In a lifting vehicle's welded chassis, this plate ties two upright side walls to the base plate and keeps them parallel while they carry 6.4 kN from the lift; the walls' inner faces stand 188 mm either side of the centre plane, and the base plate has slots of 30.2 x 6.55 mm centred 110 mm either side. Cable bundles must cross the plate's line about 150 to 165 mm from the centre, 20 to 30 mm above the base plate, and a cable tray is held by two M5 screws 46 mm either side of the centre, 52 mm above the base plate, and two 9.5 mm battery runners are welded on 100 mm either side. Two go into each vehicle, 600 a year.

The rib works as a web between two walls, so depth matters more than thickness. I cut it from 6.35 mm S235 plate, the thickness that the slots take, 376 wide and 84 high. Two tabs, 30 wide and 3 deep, locate it in the base plate for welding.

Three windows, 54 high with 10 mm corners, take out metal that does little. The outer two run from 66 to 170 mm off centre and so pass the cables. The window that the cables use is lined with a push-on rubber edge trim, as the bare laser-cut edge would chafe them. The windows leave a 16 mm strip above and 14 below, which also takes the runners' weld, and 18 mm beside each wall for the weld.

The posts between the windows are 40 wide, and the tray's two M5 threads sit in the middle of them. A flat laser-cut plate needs no tooling, and its threads are tapped before welding, while it still lies flat.

The model, in FreeCAD:

```python
"""Cross rib, drawn flat: x runs across the vehicle from its centre plane, y is the height above the ground, and the base plate's top is at y = 28."""

import FreeCAD as App
import Part
from FreeCAD import Vector

WALL_T = 6.35
FLOOR_Z = 28
TAB = 30
TAB_DEPTH = 3
WALL_IN = 188
RIB_TOP = 112
RIB_TABS = (-110, 110)
WINDOW_R = 10
RIB_WINDOW = (66, 170, 42, 96)
CROSS_TRAY_SCREWS = (-46, 46)
CROSS_TRAY_SCREW_Z = 80


def bores(diameter, points, z0=-300, z1=300):
    """Round holes along z at the given (x, y)."""
    return [Part.makeCylinder(diameter / 2, z1 - z0, Vector(x, y, z0)) for x, y in points]


def tabs(places):
    """Tabs under a standing plate that locate it in the base plate."""
    return [
        Part.makeBox(TAB, 2 * TAB_DEPTH, WALL_T, Vector(u - TAB / 2, FLOOR_Z - TAB_DEPTH, 0))
        for u in places
    ]


def windows(*boxes):
    cutters = []
    for u0, u1, v0, v1 in boxes:
        box = Part.makeBox(u1 - u0, v1 - v0, WALL_T, Vector(u0, v0, 0))
        corners = [e for e in box.Edges if e.BoundBox.ZLength > WALL_T / 2]
        cutters.append(box.makeFillet(WINDOW_R, corners))
    return cutters


RIB_WINDOWS = [(-RIB_WINDOW[1], -RIB_WINDOW[0], *RIB_WINDOW[2:]), RIB_WINDOW]

part = Part.makeBox(2 * WALL_IN, RIB_TOP - FLOOR_Z, WALL_T, Vector(-WALL_IN, FLOOR_Z, 0))
part = part.fuse(tabs(RIB_TABS)).removeSplitter()
part = part.cut(windows(*RIB_WINDOWS, (-26, 26, *RIB_WINDOW[2:])))
part = part.cut(bores(5, [(y, CROSS_TRAY_SCREW_Z) for y in CROSS_TRAY_SCREWS]))

result = part
Part.show(result)
```
